- One straight side of a conveyor frame, used left and right at both ends of a bend. Datum: its joint with the bend, outer face, mid-height. The joint may be at either end of the piece.
- The adjoining side is 80 high and 20 deep. It has 10 mm hammer-nut slots at ±20 outside and at mid-height inside, and edges 16 wide and 4 thick top and bottom.
- A bearing boss of radius 28 stands inside the frame's face, its axis 550 from the joint.
- Plastic running strips hook on above and below. M4 screws hold them at 78, 90, 190 or 430 from the joint, 10.5 from the outer face.
- A sheet box hangs underneath one pair, on M4 screws at 140, 260, 380 and 500, also 10.5 in.
- Carries 0.3 N/mm between stands up to 1.2 m apart.
- Dry hall; 800 needed yearly.

The neighbour fixes the section, so this is a sawn length of the same kind of extrusion in 6063-T6, anodised. It is 520 long, which stops it 2 mm short of the bearing boss.

The choice left is the holes. Separate left and right pieces would mean four drilling patterns. I make the pattern symmetrical instead: six M4 holes in each flange, at 70, 170 and 182 either side of the middle. Every strip screw then finds a thread whichever end meets the bend.

The lower flange has five more at a pitch of 120. The box uses four of them, and the fifth lets the piece be turned end for end. Twelve of the 17 holes stay empty, which costs less than keeping four parts apart in the store.

The 4 mm flange gives an M4 screw one diameter of thread. That is enough for screws that only stop a strip from creeping, or that share the weight of a light box.

CAD program (OpenSCAD, mm):

```openscad
// Straight profile. x = 0 is the middle of its length, y = 0 its outer face, z = 0 its mid-height.
// Places named _AT, and STRAIGHT_MID, count from the end of the bend's arc, 100 before the joint.

$fn = 96;
eps = 0.01;

JOINT_AT = 100;
SLOT_MOUTH = 10.2;
SLOT_LIP = 6;
SLOT_DEPTH = 13;
SLOT_ROOM = 20;
SLOT_FLOOR = 11;
PROFILE_H = 80;
PROFILE_W = 20;
STRAIGHT_L = 520;
SLOT_Z = 20;
FLANGE_W = 16;
FLANGE_T = 4;
WEB_BACK = 15.5;
INNER_FACE_H = 34;
EDGE_R = 1;
KEEPER_IN = 10.5;  // tapped M4 holes in both flanges, from the outer face
STRAIGHT_MID = JOINT_AT + STRAIGHT_L / 2;
GUIDE_KEEPERS_AT = [190, 178];
STRIP_KEEPER_AT = 290;
KEEPERS_AT = [for (at = concat(GUIDE_KEEPERS_AT, [STRIP_KEEPER_AT]), place = [at, 2 * STRAIGHT_MID - at]) place];  // alike from both ends
HANGER_PITCH = 120;  // tapped M4 in the lower flange, for the sheet box underneath
HANGER_HOLES = 5;

// A closed outline from its half above the x axis.
function mirrored(points) =
    concat(points, [for (i = [len(points) - 1 : -1 : 0]) [points[i][0], -points[i][1]]]);

// Slot B10, with its mouth at the origin and its floor toward +x.
module slot_section() {
    knee = SLOT_DEPTH - (SLOT_ROOM - SLOT_FLOOR) / 2;
    polygon(mirrored([
        [-eps, SLOT_MOUTH / 2],
        [SLOT_LIP, SLOT_MOUTH / 2],
        [SLOT_LIP, SLOT_ROOM / 2],
        [knee, SLOT_ROOM / 2],
        [SLOT_DEPTH, SLOT_FLOOR / 2]
    ]));
}

// The side profile; x runs inward from its outer face.
module profile_section() {
    top = PROFILE_H / 2;
    under = PROFILE_H / 2 - FLANGE_T;
    rounded_edge = [for (i = [0 : 24]) let (a = 180 - i * 90 / 24)
        [EDGE_R + EDGE_R * cos(a), top - EDGE_R + EDGE_R * sin(a)]];
    difference() {
        polygon(mirrored(concat(rounded_edge, [
            [FLANGE_W, top],
            [FLANGE_W, under],
            [SLOT_LIP, under],
            [SLOT_LIP, under - 3],
            [SLOT_LIP + 3, under - 3],
            [WEB_BACK, under + SLOT_LIP - WEB_BACK],
            [WEB_BACK, INNER_FACE_H / 2],
            [PROFILE_W, INNER_FACE_H / 2]
        ])));
        for (y = [SLOT_Z, -SLOT_Z])
            translate([0, y]) slot_section();
        translate([PROFILE_W, 0]) rotate(180) slot_section();
    }
}

module flange_hole() {
    cylinder(d = 4, h = FLANGE_T + 2 * eps, center = true);
}

difference() {
    rotate([90, 0, 90])
        linear_extrude(height = STRAIGHT_L, center = true)
            profile_section();
    for (at = KEEPERS_AT, up = [1, -1])
        translate([at - STRAIGHT_MID, KEEPER_IN, up * (PROFILE_H - FLANGE_T) / 2])
            flange_hole();
    for (i = [0 : HANGER_HOLES - 1])
        translate([(i - (HANGER_HOLES - 1) / 2) * HANGER_PITCH, KEEPER_IN, (FLANGE_T - PROFILE_H) / 2])
            flange_hole();
}
```
